- Holds cable and eight wires on the underside of a network socket while a tool punches the wires on to blades, 120 N upward.
- Axes, mm: x forward from the tray's rear end, z up, y from the middle.
- Tray: rim z 10.1, 12.6 wide inside at the rear end and 12.45 at the windows, 15.2 outside, roof z 18.5; side windows x 7.42–9.58, z 11.35–12.9; inner ribs from x 9.9.
- Board: underside z 14.4, rear edge x 1.5.
- Blades: 0.4 thick, at x 2.65, 5.65, 9.0, 12.0, y ±4.4; tips z 5.0; 1.5 wide up to z 7.9, 2.4 from z 10.2.
- Cable from the rear: sheath 4.8–5.5, insulation to 1.0.
- Cap from below: rests at z 8.3; walls 13.2 apart; slots x 5.9–7.4, up to z 5.3; a 1.15 square finger under each wire, y ±3.15, up to z 6.8.
- V-0; no moving side cores; 1,000,000 a year.

The tool strikes close to thin towers, so I mould this in polycarbonate V0. Two rows of towers stand either side of a 6.3 mm cable channel. The wire slots narrow from 0.8 to 0.7 mm and pinch the insulation on both sides of the blade. Their floors, at z 7.7, stop the wire well inside the blade's fork.

Two toothed jaws, 3.8 mm apart, squeeze the sheath by 1.0 to 1.7 mm. Their steep faces bite when the cable is pulled.

A band 1.8 mm thick, but 1.2 mm under the hollow of the base, spreads the stroke on to the tray's rims. Above it a hollow base reaches the board, and its rear wall closes the tray. Funnels lead the blades into their pockets.

Hooks reach y 6.7 and lap the lower edges of the tray's windows by about 0.5 mm. Catches for the cap reach y 6.9. A notch in the band lets steel from both mould halves reach hook and catch, so no side core is needed.

CAD program (FreeCAD, mm):

```python
"""IDC block."""

import FreeCAD as App
import Part
from FreeCAD import Vector
from math import radians, tan

DRAFT = 0.5
SHUT_OFF = 3  # lean of the edges along which the halves of a mould shut on each other
LEAN = tan(radians(SHUT_OFF))
WALL = 1.0
TRAY_W = 15.2
TRAY_Z = 10.1
TRAY_TOP = 19.8
ROOF = 1.3
RIB_X = 9.9
BOARD_Z = 14.4
BOARD_REAR = 1.5
IDC_PITCH, IDC_Y = 3.0, 4.4
IDC_X = [pair + i * IDC_PITCH for pair in (2.65, 9.0) for i in range(2)]
BLADE_T = 0.4
BLADES = [(x, side * IDC_Y) for side in (-1, 1) for x in reversed(IDC_X)]
BLOCK_REAR, BLOCK_FRONT, BAND_Z = 0.2, 15.7, 8.3
NOTCH_FROM, NOTCH_STEP, NOTCH_TO = 5.9, 7.4, 9.5
TOWER_Z, TOWER_OUT = 2.3, 6.5
SNAP_Z = 5.3
SNAP_OUT = 6.9
CREST_Z = SNAP_Z - 0.5
BASE_W, BASE_FRONT, BASE_FLOOR = 12.1, 14.2, 9.5
SLOT_W = 0.7
SLOT_FLOOR = 7.7
CHANNEL_W, RECESS_W, RECESS_Y = 6.3, 1.65, 3.8  # toward the cable channel each slot widens for a finger of the cap
JAW_GAP, TOOTH_L, TOOTH_H = 3.8, 0.8, 0.5  # toothed jaws that grip a sheath of 4.8 to 5.5
POCKET_L, POCKET_W, FUNNEL_H = 2.2, BLADE_T + 0.2, 0.6  # room for the prongs to spread
SKIRT_X = BOARD_REAR - 0.15  # inner face of the rear wall
LOCK_Z, LOCK_H, LOCK_OUT = 11.5, 1.3, 6.7  # hooks to the tray
LOCK_FROM, LOCK_TO = NOTCH_STEP + (LOCK_Z - BAND_Z) * LEAN, NOTCH_TO - (LOCK_Z - TRAY_Z) * LEAN


def polygon(corners):
    """A flat face by its corners."""
    return Part.Face(Part.makePolygon(corners + corners[:1]))


def spanned(near, far):
    """A solid between two polygons with as many corners."""
    sides = [[near[i - 1], near[i], far[i], far[i - 1]] for i in range(len(near))]
    return Part.makeSolid(Part.makeShell([polygon(corners) for corners in [near, far] + sides]))


def leaning(points, z, amount, angle=DRAFT):
    """A convex counterclockwise outline at height z, extruded with its sides leaning in."""
    inset = abs(amount) * tan(radians(angle))
    up = Vector(0, 0, 1)
    near = [Vector(x, y, z) for x, y in points]
    far = []
    for i, corner in enumerate(near):
        before = up.cross((corner - near[i - 1]).normalize())
        after = up.cross((near[(i + 1) % len(near)] - corner).normalize())
        far.append(corner + (before + after) * (inset / (1 + before.dot(after))) + up * amount)
    return spanned(near, far)


def drafted(x0, x1, y0, y1, z, amount, angle=DRAFT):
    """A block by its limits at height z, extruded with its sides leaning in."""
    return leaning([(x0, y0), (x1, y0), (x1, y1), (x0, y1)], z, amount, angle)


def tapered(points, start, end, neutral, lean=LEAN):
    """A YZ profile extruded along X, with its two ends leaning in above the neutral height (below it if lean < 0)."""
    return spanned(
        [Vector(start + (z - neutral) * lean, y, z) for y, z in points],
        [Vector(end - (z - neutral) * lean, y, z) for y, z in points],
    )


def pocket_outline(z):
    """The rounded outline of a blade pocket at height z."""
    x, y = POCKET_L / 2 - 0.1, POCKET_W / 2 - 0.1
    radius = 0.1 + abs(z - SLOT_FLOOR) * tan(radians(DRAFT))
    arcs = [
        Part.makeCircle(radius, Vector(cx, cy, z), Vector(0, 0, 1), 90 * i, 90 * (i + 1))
        for i, (cx, cy) in enumerate([(x, y), (-x, y), (-x, -y), (x, -y)])
    ]
    edges = []
    for i, arc in enumerate(arcs):
        following = arcs[(i + 1) % 4]
        edges += [arc, Part.makeLine(arc.Vertexes[-1].Point, following.Vertexes[0].Point)]
    return Part.Wire(edges)


def at_blades(tool):
    """The tool repeated at each blade."""
    return [tool.translated(Vector(x, y, 0)) for x, y in BLADES]


base = BASE_W / 2

# a row of towers; three lands guide the cap clear of the cut wire ends
block = drafted(BLOCK_REAR, BASE_FRONT, CHANNEL_W / 2, base, BAND_Z, TOWER_Z - BAND_Z)
for start, end in (BLOCK_REAR, BLOCK_REAR + WALL), (NOTCH_FROM, NOTCH_STEP), (BASE_FRONT - WALL, BASE_FRONT):
    block = block.fuse(drafted(start, end, base - 1, TOWER_OUT, BAND_Z, TOWER_Z - BAND_Z))

# the steep faces of the jaw's teeth bite when the cable is pulled
tip, root, back = JAW_GAP / 2, JAW_GAP / 2 + TOOTH_H, CHANNEL_W / 2 + 0.2
second = BLOCK_REAR + TOOTH_L
teeth = [
    [
        (BLOCK_REAR, root),
        (second - 0.3, tip),
        (second - 0.1, tip),
        (second + 0.1 * (back - root) / TOOTH_H, back),
        (BLOCK_REAR, back),
    ],
    [
        (BLOCK_REAR, root + TOOTH_L),
        (second + TOOTH_L - 0.3, tip),
        (second + TOOTH_L - 0.1, tip),
        (second + TOOTH_L, back),
        (BLOCK_REAR, back),
    ],
]
mouth = polygon([  # lead-in for the cable
    Vector(BLOCK_REAR - 1, CHANNEL_W / 2 + 1.8, TOWER_Z - 3),
    Vector(BLOCK_REAR - 1, CHANNEL_W / 2 - 2.2, TOWER_Z + 3),
    Vector(BLOCK_REAR - 1, CHANNEL_W / 2 - 2.2, TOWER_Z - 3),
]).extrude(Vector(2 * TOOTH_L + 2, 0, 0))
first_tooth, second_tooth = [leaning(points, BAND_Z, TOWER_Z - BAND_Z) for points in teeth]
jaw = first_tooth.fuse(second_tooth)
block = block.fuse(jaw.cut(mouth))

# wire slots with round lead-ins
slot_mouth = (SLOT_W + 0.1) / 2
slot_end = slot_mouth - (SLOT_FLOOR - TOWER_Z) * tan(radians(DRAFT))
comb = [(BLOCK_REAR - 1, TOWER_Z - 1), (BLOCK_REAR - 1, TOWER_Z)]
for x in IDC_X:
    comb += [
        (x - slot_mouth, TOWER_Z),
        (x - slot_end, SLOT_FLOOR),
        (x + slot_end, SLOT_FLOOR),
        (x + slot_mouth, TOWER_Z),
    ]
comb += [(BASE_FRONT + 1, TOWER_Z), (BASE_FRONT + 1, TOWER_Z - 1)]
slots = polygon([Vector(x, 0, z) for x, z in comb]).extrude(Vector(0, TRAY_W, 0))
lead_ins = [
    edge for edge in slots.Edges
    if edge.BoundBox.YLength > 1
    and abs(edge.CenterOfMass.z - TOWER_Z) < 0.1
    and BLOCK_REAR < edge.CenterOfMass.x < BASE_FRONT
]
block = block.cut(slots.makeFillet(0.5, lead_ins))
for x in IDC_X:
    block = block.cut(
        drafted(x - RECESS_W / 2, x + RECESS_W / 2, CHANNEL_W / 2 - 0.1, RECESS_Y, SLOT_FLOOR, -SLOT_FLOOR, -DRAFT)
    )

band = Part.makeBox(BLOCK_FRONT - BLOCK_REAR, TRAY_W / 2, TRAY_Z - BAND_Z, Vector(BLOCK_REAR, 0, BAND_Z))
corners = [
    edge for edge in band.Edges
    if edge.BoundBox.ZLength > 1 and edge.CenterOfMass.y > TRAY_W / 2 - 0.1
]
band = band.makeFillet(0.2, corners)
notch = Part.makeBox(NOTCH_TO - NOTCH_FROM, TRAY_W, TRAY_Z - BAND_Z + 2, Vector(NOTCH_FROM, base, BAND_Z - 1))
block = block.fuse(band.cut(notch))

# hook to the tray
hook = [(base - 0.3, LOCK_Z), (LOCK_OUT, LOCK_Z), (LOCK_OUT, LOCK_Z + 0.2), (base - 0.3, LOCK_Z + LOCK_H + 0.3)]
block = block.fuse(tapered(hook, LOCK_FROM, LOCK_TO, LOCK_Z))

# step in the notch, and catch for the cap: on with about 25 N, off with 40
step = [(base, BAND_Z), (TOWER_OUT, BAND_Z), (TOWER_OUT, TRAY_Z), (base, TRAY_Z)]
catch = [
    (TOWER_OUT - 0.2, TOWER_Z + 0.5),
    (SNAP_OUT, CREST_Z - 0.3),
    (SNAP_OUT, CREST_Z),
    (TOWER_OUT - 0.2, SNAP_Z + 0.35),
]
for points in step, catch:
    block = block.fuse(tapered(points, NOTCH_FROM, NOTCH_STEP, BAND_Z, -LEAN))  # their sides lean

block = block.fuse(block.mirror(Vector(0, 0, 0), Vector(0, 1, 0)))

# hollow base under the board
block = block.fuse(drafted(BLOCK_REAR, RIB_X - 0.1, -base, base, TRAY_Z, TRAY_TOP - ROOF - 0.25 - TRAY_Z))
above = polygon([  # only its rear wall passes the board, and shuts the tray
    Vector(SKIRT_X, -TRAY_W / 2, BOARD_Z),
    Vector(BLOCK_FRONT, -TRAY_W / 2, BOARD_Z),
    Vector(BLOCK_FRONT, -TRAY_W / 2, TRAY_TOP),
    Vector(SKIRT_X - 0.05, -TRAY_W / 2, TRAY_TOP),
]).extrude(Vector(0, TRAY_W, 0))
block = block.cut(above)
block = block.cut(
    drafted(
        SKIRT_X + 0.05, BASE_FRONT - WALL + 0.1, WALL + 0.1 - base, base - WALL - 0.1,
        BASE_FLOOR, BOARD_Z - BASE_FLOOR, -DRAFT,
    )
)

# blade pockets, narrowest at the floor of the wire slots
for end in (0, BASE_FLOOR):
    pocket = Part.makeLoft([pocket_outline(SLOT_FLOOR), pocket_outline(end)], True, True)
    block = block.cut(at_blades(pocket))

# funnels lead the blades in
funnel = drafted(
    -(POCKET_L - 0.3) / 2, (POCKET_L - 0.3) / 2, -POCKET_W / 2, POCKET_W / 2, BASE_FLOOR - FUNNEL_H, FUNNEL_H, -22
)
block = block.cut(at_blades(funnel))

result = block.removeSplitter()
Part.show(result)
```
